This shaft turns the work seat of a welding fixture at up to 300 rpm, 200 a year. Heights are from the gear reducer's output face, on a vertical axis.

- The reducer's 14 mm shaft reaches up to 35 mm. Its key is 5 mm wide, reaches 9 mm from the axis and spans 16 to 34 mm.
- Two angular-contact bearings, 30 × 62 × 16, sit at 34–50 and 93–109 mm. They need adjustable preload and go on from below.
- A lip seal for a 40 mm shaft sits at 115–122 mm.
- The turntable rests on the shaft's top at 136 mm. It centres by a 70 mm bore from 124 mm up, with four M5 screws on a 54 mm circle.
- An inductive sensor looks in at 72 mm, its tip 15.5 mm off the axis. It needs one mark a turn.

Peak torque is 33 N m and thrust 500 N. Stay above 12 mm.

The bearings and the seal set the diameters: 30 mm journals, a 40 mm seal land and a 12 mm thick flange that fits the turntable's bore. C45 is turned, then journals and seal land are induction hardened and ground together with the flange's rim, so the turntable runs true to the bearings.

The lower end has an M30 × 1.5 thread for a locknut that sets the preload. The thread runs out in a groove under the lower bearing, so the nut meets the inner ring and not the shaft. Between the journals the shaft is 29 mm, and the upper bearing slides freely over that length.

The key sees about 33,000 / 7.8 / (2.4 × 18) = 100 MPa, which C45 bears. Above the 14 mm hub the bore opens to 20 mm. The keyway's corners lie 9.6 mm from the axis, so the broach can pass right through.

An 8 mm hole in one side is the sensor's mark.

The seal goes on from below too, so its land starts with a taper, from 37 mm across at 109 mm to 40 mm across at 113 mm. With only a 0.5 mm chamfer the edge would be 39 mm across, 2 mm more than a 40 mm seal asks for, and the lip could catch on it. The taper ends 2 mm below the seal, and still leaves the upper bearing a 3.5 mm shoulder.

CAD program (CadQuery, mm):

```python
"""Spindle. z counts up from the floor; the reducer's output face is z = 888."""

import cadquery as cq

SERVO_SHAFT = (14, 30)
HOUSING_PILOT = 70
TURNTABLE_PCD = 54
INDEX_Z = 960
INDEX_MARK = 8
SPINDLE_BEARING, BEARING_Z = (30, 62, 16), (922, 981)  # 7206
BEARING_TOP = BEARING_Z[1] + SPINDLE_BEARING[2]
SPINDLE_Z, SPINDLE_FLANGE, KEY = (903, 1024), 1012, (5, 9.3, 21)  # DIN 6885 keyway: width and reach from the axis; the 21 is not used here


def turned(profile):
    """Revolves (diameter, z) corners about z."""
    return cq.Workplane("XZ").polyline([(d / 2, z) for d, z in profile]).close().revolve(360, (0, 0, 0), (0, 1, 0))


SPACER_L = BEARING_Z[1] - BEARING_Z[0] - SPINDLE_BEARING[2]
SEAL = (40, 52, 7)  # DIN 3760 lip seal
SEAL_LEAD = (37, 4)  # the taper that opens the lip from below: first diameter and height
JOURNAL, SPINDLE_PILOT = SPINDLE_BEARING[0], HOUSING_PILOT - 0.04
WAIST_D, SPINDLE_BORE, HUB_TOP = JOURNAL - 1, 20, SPINDLE_Z[0] + 25  # the bore lets the keyway's broach pass through
SPINDLE_RELIEF = [(JOURNAL - less, BEARING_Z[0] + z) for less, z in ((0, -2.2), (2.4, 0), (2.4, 1), (0, 2.2))]
SPINDLE_WAIST = [(JOURNAL, BEARING_Z[1] - SPACER_L), (WAIST_D, BEARING_Z[1] - SPACER_L + 2), (WAIST_D, BEARING_Z[1] - 2), (JOURNAL, BEARING_Z[1])]
SPINDLE = [(SERVO_SHAFT[0] + 2, SPINDLE_Z[0]), (JOURNAL - 2, SPINDLE_Z[0]), (JOURNAL, SPINDLE_Z[0] + 1), *SPINDLE_RELIEF, *SPINDLE_WAIST, (JOURNAL, BEARING_TOP),
           (SEAL_LEAD[0], BEARING_TOP), (SEAL[0], BEARING_TOP + SEAL_LEAD[1]), (SEAL[0], SPINDLE_FLANGE), (SPINDLE_PILOT, SPINDLE_FLANGE), (SPINDLE_PILOT, SPINDLE_Z[1] - 0.5),
           (SPINDLE_PILOT - 1, SPINDLE_Z[1]), (SPINDLE_BORE, SPINDLE_Z[1]), (SPINDLE_BORE, HUB_TOP), (SERVO_SHAFT[0], HUB_TOP), (SERVO_SHAFT[0], SPINDLE_Z[0] + 1)]

keyway = cq.Workplane("XY", origin=(0, 0, SPINDLE_Z[0])).box(KEY[1], KEY[0], HUB_TOP - SPINDLE_Z[0], centered=(False, True, False))
turntable_holes = (
    cq.Workplane("XY", origin=(0, 0, SPINDLE_FLANGE))
    .polarArray(TURNTABLE_PCD / 2, 0, 360, 4)
    .circle(5 / 2)
    .extrude(SPINDLE_Z[1] - SPINDLE_FLANGE)
)
index_hole = cq.Workplane("XZ", origin=(0, 0, INDEX_Z)).circle(INDEX_MARK / 2).extrude(-JOURNAL)

result = turned(SPINDLE).cut(keyway).cut(turntable_holes).cut(index_hole)
```
